This part carries a small drone's camera below four rubber mounts and lets the user tilt it by hand from level to 45° down.

Datum: the tilt axis at the craft's centre line; x across, y toward the tail, z up.
- Mounts at (±15, −14) and (±15, 10): necks 5.6 mm across and 1.5 mm long, from z 13.2 to 14.7.
- Camera: 24 mm wide, y −27 to 11, top at z 7.5, falling to 7.35 at x ±8. It is pushed in from below with its rings on.
- Friction: an O-ring, 5 × 1.5 mm, on each side of the camera, to be squeezed to 1.15 mm.
- Pivot screws: shoulder 2.5 mm in diameter, 2.9 mm from the camera's side to the screw's head.
- Both ends of the tilt need a stop.
- Leave 3.6 mm free for a screwdriver from below at (±17, −5.6).
- Landing jolts.
- 50,000 a year.

Plate, pivots and stops come out of one tool as an ABS moulding, with a side pin for the pivot holes.

The plate is 1.5 mm thick, to fit the mounts' necks, with four 10 mm eyes on a web. The web ends at x ±15.1, which leaves the screwdriver its path.

Two ears hang down, 10 mm wide. Their inner faces stand 1.15 mm from the camera, so the rings are squeezed by 23 %. That leaves 2.9 − 1.15 = 1.75 mm for the ear; it is about 1.7 mm thick at the pivot, so the screw's shoulder doesn't clamp it. The rings press each ear out against its screw's head, which turns with the camera, so rings and heads together give the friction. The hole is 2.7 mm. A bevel at each ear's lower inner edge lets the rings slide in.

Two studs at x ±8 reach down to the camera's top and stop it when level. A low rib just behind the axis stops it at 45°. Two windows take out material from the web.

The model, in CadQuery:

```python
"""Lower plate, in the craft's coordinates: the brief's datum, the tilt axis, lies at y -22, z 47.5."""

import math
import cadquery as cq

DRAFT = 0.75
SHOULDER_HOLE = 2.7
DAMPERS = [(x, y) for x in (-15, 15) for y in (-36, -12)]
PLATE_T = 1.5
LOWER_PLATE = 60.7
PLATE_EYE = 10
PLATE_WINDOWS = [(-29, 7), (-16, 5)]  # y, length
DAMPER_NECK = 5.6
TILT_Y, TILT_Z, EAR_W, EAR_T, EAR_LEAD = -22, 47.5, 10, 1.75, 0.8
TILT_RANGE = 45
LEVEL_STOPS = (8, -35.5, 2.4)  # x, y, diameter
FRICTION_GAP = 1.15
CASE_HALF = 12
CASE_HIGH = 7.5


def slope(angle):
    return math.tan(math.radians(angle))


def damper_plate(z):
    """The plate, with its underside at z: four eyes on a web."""
    (x, front), (_, back) = DAMPERS[2:]
    plate = (
        cq.Workplane("XY", origin=(0, 0, z))
        .moveTo(0, (front + back) / 2)
        .rect(2 * x + 0.2, back - front + 3)
        .extrude(PLATE_T)
        .pushPoints(DAMPERS)
        .circle(PLATE_EYE / 2)
        .extrude(PLATE_T)
        .pushPoints(DAMPERS)
        .circle(DAMPER_NECK / 2)
        .cutBlind(PLATE_T)
    )
    for y, length in PLATE_WINDOWS:
        window = cq.Workplane("XY", origin=(0, y, z)).rect(17, length).extrude(PLATE_T).edges("|Z").fillet(2)
        plate = plate.cut(window)
    return plate


plate, inner = damper_plate(LOWER_PLATE), CASE_HALF + FRICTION_GAP

# Two ears carry the camera
r = EAR_W / 2
slab = (
    cq.Workplane("YZ")
    .moveTo(TILT_Y - r, TILT_Z)
    .lineTo(TILT_Y - r - 0.3, LOWER_PLATE + 0.5)
    .lineTo(TILT_Y + r + 0.3, LOWER_PLATE + 0.5)
    .lineTo(TILT_Y + r, TILT_Z)
    .threePointArc((TILT_Y, TILT_Z - r), (TILT_Y - r, TILT_Z))
    .close()
    .moveTo(TILT_Y, TILT_Z)
    .circle(SHOULDER_HOLE / 2)
    .extrude(2 * CASE_HALF)
)
tip, root = TILT_Z - r, LOWER_PLATE + 1
x0, x1, g = inner + 0.07, inner + EAR_T - 0.09, (root - tip) * slope(DRAFT)
drafted = cq.Workplane("XZ").polyline([(x0, tip), (x1, tip), (x1 + g, root), (x0 - g, root)]).close().extrude(60)

# Each has a lead-in for the friction ring
lead = (
    cq.Workplane("XY", origin=(0, TILT_Y, TILT_Z))
    .polyline([(inner - 0.15, r - EAR_LEAD - 0.2), (inner + 0.75, r + 0.2), (inner - 0.15, r + 0.2)])
    .close()
    .revolve(180, (0, 0, 0), (-1, 0, 0))
)
ear = slab.intersect(drafted).cut(lead)
plate = plate.union(ear).union(ear.mirror("YZ"))

# Two studs stop the tilt when it is level, a rib when it is fully down
x, y, d = LEVEL_STOPS
stud_tip = TILT_Z + CASE_HIGH - 0.15
studs = (
    cq.Workplane("XY", origin=(0, 0, stud_tip))
    .pushPoints([(-x, y), (x, y)])
    .circle(d / 2)
    .extrude(LOWER_PLATE + 0.5 - stud_tip, taper=-DRAFT)
)
down = CASE_HIGH / math.cos(math.radians(TILT_RANGE)) + 1.4 * slope(TILT_RANGE)
height = LOWER_PLATE + 0.5 - (TILT_Z + down)
g = height * slope(DRAFT)
rib = (
    cq.Workplane("XY", origin=(0, TILT_Y + 0.85, TILT_Z + down))
    .rect(6, 1.1)
    .workplane(offset=height)
    .rect(6 + 2 * g, 1.1 + 2 * g)
    .loft(ruled=True)
)

result = plate.union(studs).union(rib)
```
